The core of an eight-pole magnet rotor is 80 mm long and built up from sheets; this is the sheet. It is pressed onto a 48.05 mm shaft seat that has a slot 6 mm wide and 3 deep. Outside, magnets are glued on at radius 42 mm, each covering 42.5 of its 45 degrees. They stand in two rows of 40 mm, the second turned by 7.5 degrees against the first, and must find their places without a jig. The core carries a nearly steady flux and up to 70 N m, and should be light. The rotors number 2,000 a year.

A steady flux does not need electrical steel, so DC01 strip serves. At 1 mm it takes 80 sheets a rotor, or 160,000 a year, which pays for a progressive die.

The two rows could need two sheets. Instead the pole pattern stands 3.75 degrees off the tongue: turn the sheet over and it stands 3.75 degrees off the other way, which makes the 7.5. One die does both.

Eight ribs, 1.6 mm wide and 1 high, stand between the magnets. The gap there is 2.5 degrees, or 1.8 mm, so each magnet drops in with about 0.2 mm to spare.

The bore is 48 mm, a press of 0.05. The tongue, 5.9 wide and 2.5 high, clocks the sheet in the shaft's slot. Eight 8 mm holes take out weight behind the poles' middles, where the flux parts to both sides and little of it crosses.

The part in CadQuery (millimetres):

```python
"""Rotor lamination. The poles stand half the row offset from the tongue, so that a sheet turned over carries the second row."""

import cadquery as cq

POLES = 8
CORE_D, CORE_BORE, CORE_HOLE_D, CORE_HOLE_PCD = 84, 48, 8, 66
CORE_RIB_W, CORE_RIB_H, TONGUE_W, TONGUE_H = 1.6, 1, 5.9, 2.5
CORE_SHEET_T = 1
ROW_OFFSET = 7.5  # half a cogging period

tongue = (
    cq.Workplane("XY")
    .box(2 * TONGUE_H, TONGUE_W, CORE_SHEET_T, centered=(True, True, False))
    .edges("|Z")
    .fillet(0.5)
    .translate((CORE_BORE / 2, 0, 0))
)

lamination = (
    cq.Workplane("XY")
    .circle(CORE_D / 2)
    .circle(CORE_BORE / 2)
    .extrude(CORE_SHEET_T)
    .polarArray(CORE_D / 2, ROW_OFFSET / 2 + 180 / POLES, 360, POLES)
    .rect(2 * CORE_RIB_H, CORE_RIB_W)
    .extrude(CORE_SHEET_T)
    .polarArray(CORE_HOLE_PCD / 2, ROW_OFFSET / 2, 360, POLES)
    .circle(CORE_HOLE_D / 2)
    .cutBlind(CORE_SHEET_T)
    .union(tongue)
)

result = lamination
```
